Needed: 1,200 pistons a year for a small double-acting air cylinder that pulls gripper needles into cloth. Measure from the piston's rear face towards the rod.

- Bore: 13.5 mm, greased, up to 7 bar; the rod side pulls with 81 N.
- Seal: O-ring 10.7 × 1.5 mm, to be squeezed about 10%.
- Rear port: 5 mm across, centred 2.5 mm from the datum when the piston is home. The seal must stay clear of it, and air must get behind the piston.
- Rear bumper: rubber washer 6 × 9 × 1 mm on the rear face.
- Rod: M4 stud that enters 6.7 mm, with a 9 mm washer under its shoulder.
- Between piston and washer sit a guide ring (6.93 mm bore, 13.43 mm outside, 2 mm long) and a brittle ring magnet (7 mm bore, 12 mm outside, 2 mm long). The magnet must not be crushed.
- No air may leak through the middle.

The port fixes the layout. It reaches 5.0 mm from the rear face, so the seal groove starts at 5.2 mm. The first 4.4 mm is only a 9 mm nose, so air from the port gets round it and behind the piston.

The groove is 2 mm wide on a 10.82 mm root, which squeezes the O-ring by about 11%. The lands are 13.2 mm. They clear the bore by 0.15 mm, so the guide ring touches first and metal does not rub.

A hub 6.9 mm across and 4.2 mm long carries guide ring and magnet, which together take 4.0 mm. The washer clamps on the hub's end, and the magnet stays loose by 0.2 mm.

The M4 thread is 7.8 mm deep and blind, with over 2 mm of metal behind the drill point to seal the middle. A 0.5 mm boss centres the bumper. Turned 6061-T6 is light and strong enough, and the main features come from one holding.

CAD program (OpenSCAD, mm):

```openscad
// Piston.

$fn = 96;

EDGE = 0.3;  // edge break and lead-in
PITCH = [[3, 0.5], [4, 0.7], [5, 0.8], [6, 1]];  // ISO metric coarse
DRILL_POINT = 140;
BORE = 13.5;
BUMPER_D = 9;
BUMPER_T = 1;
PISTON_D = BORE - 0.3;  // the seal stays clear of the rear port
PISTON_NOSE = 4.4;
PISTON_L = 8;
PISTON_GROOVE_D = 10.82;
PISTON_GROOVE_W = 2;
PISTON_GROOVE_Z = (PISTON_NOSE + PISTON_L) / 2;
HUB_D = 6.9;
HUB_L = 4.2;
PISTON_THREAD = 7.8;
ROD_D = 5.96;
eps = 0.01;

// The room that a drill leaves under z = 0.
module drilled(d, depth) {
    point = d / 2 / tan(DRILL_POINT / 2);
    rotate_extrude()
        polygon([[0, eps], [0, -depth - point], [d / 2, -depth], [d / 2, eps]]);
}

function tap_drill_depth(d, depth) = depth + 2 * lookup(d, PITCH);

// The room of a blind tapped hole under z = 0.
module tapped(d, depth) {
    drilled(d - lookup(d, PITCH), tap_drill_depth(d, depth));
    translate([0, 0, -depth])
        cylinder(d = d, h = depth + 2 * eps);
}

r = PISTON_D / 2;
nose = BUMPER_D / 2;
root = PISTON_GROOVE_D / 2;
hub = HUB_D / 2;
boss = ROD_D / 2;
low = PISTON_GROOVE_Z - PISTON_GROOVE_W / 2;
high = PISTON_GROOVE_Z + PISTON_GROOVE_W / 2;
top = PISTON_L + HUB_L;

module piston() {
    difference() {
        rotate_extrude()
            polygon([
                [0, -BUMPER_T / 2], [boss, -BUMPER_T / 2], [boss, 0], [nose, 0],
                [nose, PISTON_NOSE], [r - EDGE, PISTON_NOSE], [r, PISTON_NOSE + EDGE],
                [r, low], [root, low], [root, high], [r, high], [r, PISTON_L],
                [hub, PISTON_L], [hub, top - EDGE], [hub - EDGE, top], [0, top]
            ]);
        translate([0, 0, top])
            tapped(4, PISTON_THREAD);
    }
}

piston();
```
